A voltage regulator on a finned heat sink must stand upright above a robot's deck, and this part carries both. Take the sink's back plane, its vertical middle line and the deck's top as datums. The sink is 65 mm long, 45 mm high and 68 g, with its middle 50.5 mm up. Two regulator screws in 4.2 mm insulating bushes pass through it on the middle line, 15.1 mm above and below its middle. Two bare 1 mm pins come through 1.8 mm below the middle, 5.45 mm to either side. The deck offers two M3 bolts 8 mm from the back plane, 5.5 and 29.5 mm behind the middle line. A wiring loom, 8 mm high, crosses the deck just ahead of that line, and the regulator's output wire crosses above it, up to 11 mm from the deck. The sink runs at about 55 °C, and a hand may push its top edge with 10 N. Six a year.

The sink wants a vertical face and the bolts a level one, so one fold in 2 mm sheet of aluminium 5052-H32 is enough. Plastic would creep under the regulator's screws at 55 °C.

The upright is 73 mm high, level with the sink's top, and 46 mm long. It reaches far enough forward to surround both pins. Screws and pins all get 4.5 mm holes: the bushes fit them, and each pin keeps 1.75 mm of air.

The foot is 14 mm wide and exists only behind the middle line. Ahead of it a notch 14 mm high lets the loom and the output wire through.

A 10 N push at the top gives 10 × 72 = 720 N mm. Through the foot's two bolt holes 27.7 mm of width remains, or 18.5 mm³, so the stress is 39 MPa, well below the alloy's yield of about 160 MPa.

The foot's holes lie close to the bend and would be pulled oval by folding, so they are drilled afterwards.

CAD program (FreeCAD, mm):

```python
"""Sink bracket. The sink bears on x = 0, with its middle at y = 0; the foot stands on z = 0."""

import math

import FreeCAD as App
import Part
from FreeCAD import Vector

CLEAR = {2: 2.2, 2.5: 2.9, 3: 3.4, 4: 4.5}
CASTOR_Y = 108
CASTOR_HOLES = (30, 24)
PANEL_T = 2
PANEL_R = 2
PANEL_CORNER = 2
SINK_X, SINK_Y, SINK_Z = 7, 90.5, 50.5  # middle of its back; x and y, like CASTOR_Y, count from the robot's centre, z from the deck's top
SINK_H = 45
STAND_FRONT, STAND_REAR, STAND_FOOT, STAND_NOTCH = -11.5, 34.5, 14, 14  # the bracket, from the sink's middle; the loom passes its notch
STAND_H = SINK_Z + SINK_H / 2
TO3_HOLES = 30.2
TO3_PINS = 10.9
TO3_PIN_X = -1.8
INSULATED_HOLE = 4.5
SIDES = (-1, 1)  # right, left


def grid(wide, long, x=0, y=0):
    """Four places on a rectangle about x, y."""
    return [(x + i * wide / 2, y + j * long / 2) for i in SIDES for j in SIDES]


CASTOR_AT = grid(*CASTOR_HOLES, y=CASTOR_Y)
TO3_AT = [(s * TO3_HOLES / 2, 0) for s in SIDES]
TO3_GROUND, TO3_INPUT = (TO3_PIN_X, TO3_PINS / 2), (TO3_PIN_X, -TO3_PINS / 2)  # pins 1 and 2, seen from the can's side
TO3_PIN_AT = [TO3_GROUND, TO3_INPUT]
STAND_HOLES = [(y, SINK_Z + x) for x, y in TO3_AT + TO3_PIN_AT]  # rearward, upward
STAND_FOOT_AT = [(x - SINK_X, y - SINK_Y) for x, y in CASTOR_AT[2:]]


def point(x, z):
    return Vector(x, STAND_FRONT, z)


bend = PANEL_T + PANEL_R  # outer radius, and its centre's x and z
outer_mid = bend - bend * math.sqrt(0.5)
inner_mid = bend - PANEL_R * math.sqrt(0.5)
profile = Part.Wire([
    Part.makePolygon([point(PANEL_T, bend), point(PANEL_T, STAND_H), point(0, STAND_H), point(0, bend)]).Edges[0],
    Part.LineSegment(point(PANEL_T, STAND_H), point(0, STAND_H)).toShape(),
    Part.LineSegment(point(0, STAND_H), point(0, bend)).toShape(),
    Part.Arc(point(0, bend), point(outer_mid, outer_mid), point(bend, 0)).toShape(),
    Part.LineSegment(point(bend, 0), point(STAND_FOOT, 0)).toShape(),
    Part.LineSegment(point(STAND_FOOT, 0), point(STAND_FOOT, PANEL_T)).toShape(),
    Part.LineSegment(point(STAND_FOOT, PANEL_T), point(bend, PANEL_T)).toShape(),
    Part.Arc(point(bend, PANEL_T), point(inner_mid, inner_mid), point(PANEL_T, bend)).toShape(),
])
bracket = Part.Face(profile).extrude(Vector(0, STAND_REAR - STAND_FRONT, 0))
bracket = bracket.cut(Part.makeBox(STAND_FOOT, -STAND_FRONT, STAND_NOTCH, Vector(0, STAND_FRONT, 0))).removeSplitter()

web_corners = [
    e for e in bracket.Edges
    if e.BoundBox.YLength < 0.01 and e.BoundBox.ZLength < 0.01 and e.CenterOfMass.z > STAND_NOTCH - 1
]
foot_corners = [e for e in bracket.Edges if e.BoundBox.XMin > STAND_FOOT - 0.01 and e.BoundBox.YLength < 0.01]
bracket = bracket.makeFillet(PANEL_CORNER, web_corners + foot_corners)

holes = [
    Part.makeCylinder(INSULATED_HOLE / 2, PANEL_T + 2, Vector(-1, y, z), Vector(1, 0, 0))
    for y, z in STAND_HOLES
]
holes += [Part.makeCylinder(CLEAR[3] / 2, PANEL_T + 2, Vector(x, y, -1)) for x, y in STAND_FOOT_AT]
bracket = bracket.cut(holes)

result = bracket
Part.show(result)
```
